On the crank shaft of a dividing table, this part stops the shaft from moving inwards and carries the reading dial. Distances are outwards from the end face of the fixed sleeve round the shaft.

- Shaft: 11.97 mm, with a flat 1 mm deep from +4 outwards.
- Bush flange, 20 mm across, at -0.55: the thrust face, 354 N.
- Wave washer, 26.4 to 31.6 mm across, seated at -1.55. It must be held at 1.6 mm height, to brake the crank.
- Dial: 20 mm bore, 12.2 mm long, turned by the user; a recess in its inner face, 33 mm across and 1.8 mm deep. A second spring washer, 1.2 mm as fitted, lies between dial and handwheel.
- The handwheel's hub butts on this part's outer end.

The part turns with the shaft. Oil and some chips reach it. Yearly need: 1,500.

Three things press on this part: the bush, the brake washer and the dial. One turned piece with a flange serves all three, in free-cutting steel because the loads are small.

The nose, 19.95 mm across, projects 0.55 mm and runs on the bush flange. The flange behind it is 31.5 mm across, to press on the wave washer. Its inner face is at +0.05 mm, so the washer is held at 1.6 mm, and the nose meets the bush long before the washer is pressed flat. It is 2 mm thick, and its outer face is the dial's seat.

The barrel is also 19.95 mm, a running fit in the dial. From the flange's inner face to the end is 15.4 mm: 2 for the flange, 12.2 for the dial and 1.2 for its washer. The handwheel can then butt on the barrel without squeezing the dial.

One M3 set screw at mid-length bears on the shaft's flat. It lies below the barrel's surface, so the dial turns over it, and the handwheel backs the collar up against thrust.

CAD program (FreeCAD, mm):

```python
"""Thrust collar. The origin is on its flange, which the drag washer presses; its nose runs on the outer bush."""

import FreeCAD as App
import Part
from FreeCAD import Vector

PLAY = 0.05
SHAFT_D = 12
BUSH_T = 1
DIAL_L = 15
DIAL_GAP = 0.2
COLLAR_D = 20
COLLAR_FLANGE = 31.5
COLLAR_T = 2
DRAG_H = 1.6
RIM_RECESS = DRAG_H - PLAY
COLLAR_L, COLLAR_NOSE = DIAL_L + 2 * DIAL_GAP, RIM_RECESS - BUSH_T


def ring(bore, outside, height):
    washer = Part.makeCylinder(outside / 2, height)
    return washer.cut(Part.makeCylinder(bore / 2, height))


collar = ring(SHAFT_D, COLLAR_FLANGE, COLLAR_T)
nose = ring(SHAFT_D, COLLAR_D - PLAY, COLLAR_NOSE + COLLAR_L)
collar = collar.fuse(nose.translated(Vector(0, 0, -COLLAR_NOSE))).removeSplitter()
collar = collar.cut(Part.makeCylinder(3 / 2, COLLAR_D / 2, Vector(0, 0, COLLAR_L / 2), Vector(1, 0, 0)))

result = collar
Part.show(result)
```
